The front end of a servo motor needs a part that joins it to a gearbox, holds the rotor's floating ball bearing and keeps gear oil out, 1,500 times a year. Measured from the part's own face at the gearbox joint, which a 0.5 mm card gasket seals, the gearbox offers an 80 mm bore from 0.5 to 7.5 mm ahead and four M8 screws on a 96 mm circle that enter 16 mm; a 24 x 40 x 7 shaft seal lies 10 to 17 mm ahead, inside a 60 mm hole, and a 52 x 15 mm bearing lies 1 to 16 mm behind, with a 2.5 mm wave spring in front of it and up to 2.8 kN on it. The stator frame starts 47 mm behind, with a 100.07 mm bore, and four M5 tie screws at (54, 31) mm and its quarter turns enter 11 mm; an end winding 88 mm across starts at 35 mm.

Both joints must centre on the bearing, so one piece carries all the seats. It is chill-cast in A356, which keeps the motor light and forms the hollow and hub, then turned from both ends.

The spigots are 79.97 and 100.04 mm, each 0.03 mm under its bore. An O-ring groove in the rear one seals the frame. The bearing hub is 64 mm across, which leaves 6 mm round the 52 mm seat. The seat runs 2.5 mm past the bearing to house the spring. A 52 mm nose carries the seal and passes the 60 mm hole.

The M8 threads are 18 mm deep and end blind, so oil that creeps along the screws cannot enter the motor. The hollow widens from 90 to 92 mm round the winding. The M5 threads are 14 mm deep for 11 mm of screw.

The part in build123d (millimetres):

```python
"""Front shield. Carries the rotor's floating bearing and its oil seal.

z = 0 is its face at the gearbox joint, and z runs toward the motor.
Names that end in _X are stations along the whole gear motor, where that face lies at 182.
"""

import math
from typing import NamedTuple
from build123d import *

def polar(radius, angle):
    return radius * math.cos(math.radians(angle)), radius * math.sin(math.radians(angle))


def pinwheel(u, v):
    return [(u, v), (-v, u), (-u, -v), (v, -u)]


class Ring(NamedTuple):
    bore: float
    outside: float
    width: float

    @property
    def seat(self):
        """The bore that grips it."""
        return self.outside - SEAT


DIE_DRAFT = 1.5  # chill castings
LEAD_IN = 0.5
GASKET = 0.5
SWELL = 0.07  # by which the shrunk-in stator opens both ends of its frame
SEAT = 0.02  # grip of a tight bearing seat; not used here, where the bearing floats in a plain 52 mm bore
SPIGOT_SLIP = 0.03
PITCH = {3: 0.5, 4: 0.7, 5: 0.8, 6: 1, 8: 1.25, 10: 1.5, 16: 2}
NECK_FLATS, NECK_CORNER, NECK_R, NECK_REAR_X = 104, 42.7, 6, 181.5
MOTOR_PILOT = 80
MOTOR_PILOT_LENGTH = 6
MOTOR_SCREWS = pinwheel(*polar(48, 45))
MOTOR_THREAD = 18
SHIELD_X = NECK_REAR_X + GASKET
FLANGE_X = 196
FLANGE_REAR_X = 208.5
FRAME_X = 229
FLANGE_SQUARE = 126
BODY_SQUARE = 124
FLUTE = 24
FLUTE_R = 7
EDGE_R = 3
TIES = pinwheel(54, 31)
TIE_THREAD = 14
SPIGOT = 100
SPIGOT_LENGTH = 6
FRAME_FRONT = SPIGOT + SWELL
SEAL_GROOVE, SEAL_GROOVE_DEPTH, SEAL_GROOVE_AT = 2, 1.15, 3  # for 1.5 mm cord
SHIELD_ROOM = 92
SHIELD_NOSE_D, SHIELD_NOSE_X, HUB_D, HUB_REAR_X, SHIELD_WALL = 52, 164, 64, 199, 8
INPUT_SEAL, INPUT_SEAL_X, INPUT_SEAL_STOP = Ring(24, 40, 7), 165, 37
FRONT_BEARING, FRONT_BEARING_X = Ring(25, 52, 15), 183  # 6205, floating
WAVE_SPRING = Ring(43, 51.5, 2.5)


def half_section(points):
    """The face to revolve about z, from (diameter, z) corners."""
    with BuildSketch(Plane.XZ, mode=Mode.PRIVATE) as section:
        with BuildLine():
            Polyline([(d / 2, z) for d, z in points], close=True)
        make_face()
    return section.sketch


def stepped(steps, lead=LEAD_IN):
    """(diameter, z) corners along steps of (diameter, z at its end), from z = 0, each outside corner broken by lead."""
    points, sizes, start = [], [0, *(d for d, _ in steps), 0], 0
    for before, (d, end), after in zip(sizes, steps, sizes[2:]):
        rise, fall = min(lead, (d - before) / 2), min(lead, (d - after) / 2)
        points += [(d - 2 * rise, start), (d, start + rise)] if rise > 0 else [(d, start)]
        points += [(d, end - fall), (d - 2 * fall, end)] if fall > 0 else [(d, end)]
        start = end
    return [p for p, last in zip(points, [None, *points]) if p != last]


def seat(steps, lead=LEAD_IN):
    """(diameter, z) corners of a bore that narrows in steps of (diameter, depth) below z = 0, with a lead-in at each mouth."""
    points, start = [], 0
    for d, depth in steps:
        points += [(d + 2 * lead, -start), (d, -start - lead), (d, -depth)]
        start = depth
    return [p for p, last in zip(points, [None, *points]) if p != last]


class Turned(BasePartObject):
    """A body of revolution under an outline of (diameter, z) corners."""

    def __init__(self, points, mode=Mode.ADD):
        section = half_section([(0, points[0][1]), *points, *([(0, points[-1][1])] if points[-1][0] else [])])
        super().__init__(Solid.revolve(section.face(), 360, Axis.Z), mode=mode)


def drill_point(d):
    return d / 2 / math.tan(math.radians(70))


def tap_drill(d):
    return round(d - PITCH[d] + 0.01, 1)


def drilled_depth(d, thread):
    return thread + 3 * PITCH[d]


class Tapped(Turned):
    """A blind metric thread over its core hole."""

    def __init__(self, d, thread):
        core, depth = tap_drill(d), drilled_depth(d, thread)
        super().__init__([(d, 0), (d, -thread), (core, -thread), (core, -depth), (0, -depth - drill_point(core))], Mode.SUBTRACT)


class Groove(BasePartObject):
    """A square groove between two diameters, from z on."""

    def __init__(self, d0, d1, z, width):
        section = half_section([(d0, z), (d1, z), (d1, z + width), (d0, z + width)])
        super().__init__(Solid.revolve(section.face(), 360, Axis.Z), mode=Mode.SUBTRACT)


def neck_outline(inset=0):
    """A square with bulged sides."""
    corner = NECK_CORNER - inset / math.sqrt(2)
    corners, crowns = pinwheel(corner, -corner), pinwheel(NECK_FLATS / 2 - inset, 0)
    with BuildSketch(mode=Mode.PRIVATE) as outline:
        with BuildLine():
            for k in range(4):
                ThreePointArc(corners[k], crowns[k], corners[(k + 1) % 4])
        make_face()
        fillet(outline.vertices(), NECK_R)
    return outline.sketch


def motor_outline(square=BODY_SQUARE):
    """A square with a rounded flute in each corner."""
    arm = square - 2 * FLUTE
    with BuildSketch(mode=Mode.PRIVATE) as outline:
        Rectangle(square, arm)
        Rectangle(arm, square)
        corners = outline.vertices().sort_by_distance((0, 0, 0))
        fillet(corners[:4], FLUTE_R)
        fillet(corners[4:], EDGE_R)
    return outline.sketch


def spigot(d, root, way):
    """Corners of a spigot that stands from z = root toward way."""
    tip = root + way * SPIGOT_LENGTH
    return [(d - SPIGOT_SLIP, root), (d - SPIGOT_SLIP, tip - way * LEAD_IN), (d - SPIGOT_SLIP - 2 * LEAD_IN, tip)]


def seal_groove(d, root, way):
    """(outside, floor, z, width) of the O-ring's groove in that spigot."""
    return d, d - 2 * SEAL_GROOVE_DEPTH, root + way * SEAL_GROOVE_AT - SEAL_GROOVE / 2, SEAL_GROOVE


SHIELD_LENGTH = FRAME_X - SHIELD_X
SHIELD_NOSE = stepped([(SHIELD_NOSE_D, SHIELD_X - MOTOR_PILOT_LENGTH - SHIELD_NOSE_X), (MOTOR_PILOT - SPIGOT_SLIP, SHIELD_X - SHIELD_NOSE_X + 1)])[:-2]
FRONT_BEARING_SEATS = [(FRONT_BEARING.outside, HUB_REAR_X - FRONT_BEARING_X + WAVE_SPRING.width), (INPUT_SEAL_STOP, HUB_REAR_X - INPUT_SEAL_X - INPUT_SEAL.width)]
INPUT_SEAL_SEAT = [(INPUT_SEAL.outside, INPUT_SEAL_X + INPUT_SEAL.width - SHIELD_NOSE_X)]


def front_shield_body(stock=0):
    """Neck, flange and body as cast, parted behind the flange; z = 0 is the joint with the gearbox."""
    parting = FLANGE_REAR_X - SHIELD_X
    with BuildPart(mode=Mode.PRIVATE) as front:
        extrude(motor_outline(FLANGE_SQUARE), FLANGE_REAR_X - FLANGE_X, taper=DIE_DRAFT)
        fillet(front.faces().sort_by(Axis.Z)[-1].edges(), 1)
        extrude(neck_outline(-0.3), parting + stock, taper=DIE_DRAFT)
    with BuildPart() as body:
        extrude(Plane.XY.offset(parting) * motor_outline(), FRAME_X - FLANGE_REAR_X + stock, taper=DIE_DRAFT)
        with Locations(Pos(Z=parting) * Rot(X=180)):
            add(front.part)
    return body.part


def front_shield_room(stock=0):
    """The hollow for the end winding, round the bearing's hub."""
    mouth, ledge, hub = SHIELD_LENGTH + SPIGOT_LENGTH + 2, FLANGE_REAR_X - SHIELD_X, HUB_REAR_X - SHIELD_X + stock
    with BuildPart(mode=Mode.PRIVATE) as room:
        Turned([(SHIELD_ROOM, mouth), (SHIELD_ROOM - 2, ledge), (SHIELD_ROOM - 10, ledge), (SHIELD_ROOM - 11.5, SHIELD_WALL), (HUB_D + 1, SHIELD_WALL), (HUB_D, hub)])
        fillet([e for e in room.edges().filter_by(GeomType.CIRCLE) if e.center().Z < mouth - 1 and e.radius > HUB_D / 2 + 0.1], 1.5)
    return room.part


with BuildPart() as shield:
    add(front_shield_body())
    with Locations((0, 0, SHIELD_NOSE_X - SHIELD_X)):
        Turned([*SHIELD_NOSE, (MOTOR_PILOT - SPIGOT_SLIP, SHIELD_X - SHIELD_NOSE_X)])
    Turned(spigot(FRAME_FRONT, SHIELD_LENGTH, 1))
    Groove(*seal_groove(FRAME_FRONT, SHIELD_LENGTH, 1))
    add(front_shield_room(), mode=Mode.SUBTRACT)
    with Locations((0, 0, HUB_REAR_X - SHIELD_X)):
        Turned(seat(FRONT_BEARING_SEATS), Mode.SUBTRACT)
    with Locations(Pos(Z=SHIELD_NOSE_X - SHIELD_X) * Rot(X=180)):
        Turned(seat(INPUT_SEAL_SEAT), Mode.SUBTRACT)
    with Locations([Pos(*at) * Rot(X=180) for at in MOTOR_SCREWS]):
        Tapped(8, MOTOR_THREAD)
    with Locations([(*at, SHIELD_LENGTH) for at in TIES]):
        Tapped(5, TIE_THREAD)

result = shield.part
```
